Each side of a road warning triangle needs a red reflector that sends headlamp light back to the car. One shape must serve all three sides.

It lies in an ABS tray. Datum: the tray's locating peg, on the tray floor; x runs along the tray's centre line.

- Peg: 5.8 mm in diameter at the floor, 4.6 mm at its top, 3 mm high. In one tray it is cut down to a blade 2 mm thick, and the floor beside it is open up to 3.3 mm from the peg's centre.
- Tray room: 30.3 mm wide. The outer corner is an arc of 15.15 mm radius about the peg, the inner corner has 5.15 mm radius, and a straight edge at 120° to x joins them.
- The far end crosses the centre line at x = -398.9 mm, slanted 60°, with the inner edge the shorter.
- Another side folds over it 4.8 mm above the floor.
- The three together return 8,000 mcd/lx head-on, and stay dry inside under 50 mm of water.
- -40 to +60 °C; 900,000 a year.

Red acrylic is clear, can be moulded to sharp optical facets and welds to ABS. The front is a smooth skin 2 mm thick. Its back carries cube corners, drawn at 5 mm pitch, whose three square-set facets turn light back to its source by total reflection.

That works only with air behind the facets. A rim 1.6 mm wide runs all round and keeps the prism tips 0.6 mm off the floor. The peg's hole runs through to the front, and one tray is open near its peg, so a second ring, 9.4 mm across, seals round the hole. Both carry a ridge 0.3 mm high that melts in an ultrasonic weld; 0.3 mm of air is left.

The lens is 30 mm wide, with 0.15 mm of play along its sides. The peg fixes the round end, so all the scatter in length arrives at the slanted end, which has 0.7 mm. At 4.5 mm high it clears the side that folds over it. The prisms draw straight from the mould insert.

The model, in CadQuery:

```python
"""Lens. The origin is on the tray floor, midway along the side; the peg's centre is at x = 210.6 mm."""

from math import sqrt

import cadquery as cq

ROOT3 = sqrt(3)
WALL = 2
DRAFT = 1
SIDE = 480  # to the theoretical sharp corners
LENS_W, RIM, CORNER_R = 30, 2, 7
ARM_W = LENS_W + 2 * RIM
RING_X = (SIDE - ARM_W * ROOT3) / 2  # centre of a round end
END_GAP = 0.4
LENS_H = 4.5
LENS_SHORT = 0.55
LENS_RIM, RING_D = 1.6, 9.4  # the weld lands behind a lens
DIRECTOR = 0.3  # a ridge on each land melts flat in the weld; the lens is drawn standing on it
RING_BORE = 6
PRISM, PRISM_LAND, PRISM_ROWS = 5, 0.15, 6  # pitch of the cube corners, 2 mm on a production insert


def strip(inset, z=0):
    """An arm's outline: round where it covers a corner, slanted at the other end."""
    half, end = ARM_W / 2 - inset, ARM_W / 2 + END_GAP + inset + LENS_SHORT
    r = CORNER_R - inset
    x, y = RING_X + (half - r) / ROOT3, half - r  # centre of the small corner
    return (
        cq.Workplane("XY", origin=(0, 0, z))
        .moveTo(-RING_X + (2 * end - half) / ROOT3, -half)
        .lineTo(RING_X, -half)
        .threePointArc((RING_X + half * ROOT3 / 2, -half / 2), (RING_X + half * ROOT3 / 2, half / 2))
        .lineTo(x + r * ROOT3 / 2, y + r / 2)
        .threePointArc((x + r / 2, y + r * ROOT3 / 2), (x, half))
        .lineTo(-RING_X + (2 * end + half) / ROOT3, half)
        .close()
    )


back, row = LENS_H - WALL, PRISM * ROOT3 / 2

# a cube corner, point down
side = PRISM - PRISM_LAND * ROOT3
top = back + 0.05
corners = [
    cq.Vector(0, side / ROOT3, top),
    cq.Vector(-side / 2, -side / ROOT3 / 2, top),
    cq.Vector(side / 2, -side / ROOT3 / 2, top),
    cq.Vector(0, 0, top - side / sqrt(6)),
]
prism = cq.Solid.makeSolid(cq.Shell.makeShell([
    cq.Face.makeFromWires(cq.Wire.makePolygon(corners[:k] + corners[k + 1:], close=True))
    for k in range(4)
]))

# where a prism's centre may lie
field = (
    strip(RIM + LENS_RIM + row / 3)
    .moveTo(RING_X, 0)
    .circle(RING_D / 2 + PRISM / ROOT3)
    .extrude(1, both=True)
    .solids()
    .val()
)
count = round((RING_X + LENS_W / 2) / PRISM * 2)
cells = [
    cq.Location(
        cq.Vector(i * PRISM / 2, (j - PRISM_ROWS / 2 + (1 + (i + j) % 2) / 3) * row, 0),
        cq.Vector(0, 0, 1),
        180 * (i + j),
    )
    for j in range(PRISM_ROWS)
    for i in range(-count, count)
]
prisms = [prism.moved(cell) for cell in cells if field.isInside(cq.Vector(*cell.toTuple()[0]))]

# energy directors
directors = (
    strip(RIM + LENS_RIM / 2 - DIRECTOR)
    .extrude(DIRECTOR)
    .cut(strip(RIM + LENS_RIM / 2 + DIRECTOR).extrude(DIRECTOR))
    .union(
        cq.Workplane("XY", origin=(RING_X, 0, 0))
        .circle((RING_D + RING_BORE) / 4 + DIRECTOR)
        .circle((RING_D + RING_BORE) / 4 - DIRECTOR)
        .extrude(DIRECTOR)
    )
    .faces("<Z")
    .edges()
    .chamfer(0.2)
)

# the rim and the ring are welded to the tray, and keep the prisms dry
ring = cq.Workplane("XY", origin=(RING_X, 0, DIRECTOR)).circle(RING_D / 2).extrude(back - DIRECTOR)
lens = (
    strip(RIM, DIRECTOR)
    .extrude(LENS_H - DIRECTOR, taper=DRAFT)
    .faces(">Z")
    .edges()
    .fillet(0.8)
    .cut(strip(RIM + LENS_RIM, DIRECTOR).extrude(back - DIRECTOR, taper=DRAFT))
    .union(ring)
    .union(directors)
    .faces(">Z")
    .workplane(origin=(RING_X, 0, LENS_H))
    .cskHole(RING_BORE, RING_BORE + 2, 100)
    .union(cq.Workplane("XY").newObject(prisms), clean=False)
)

result = lens
```
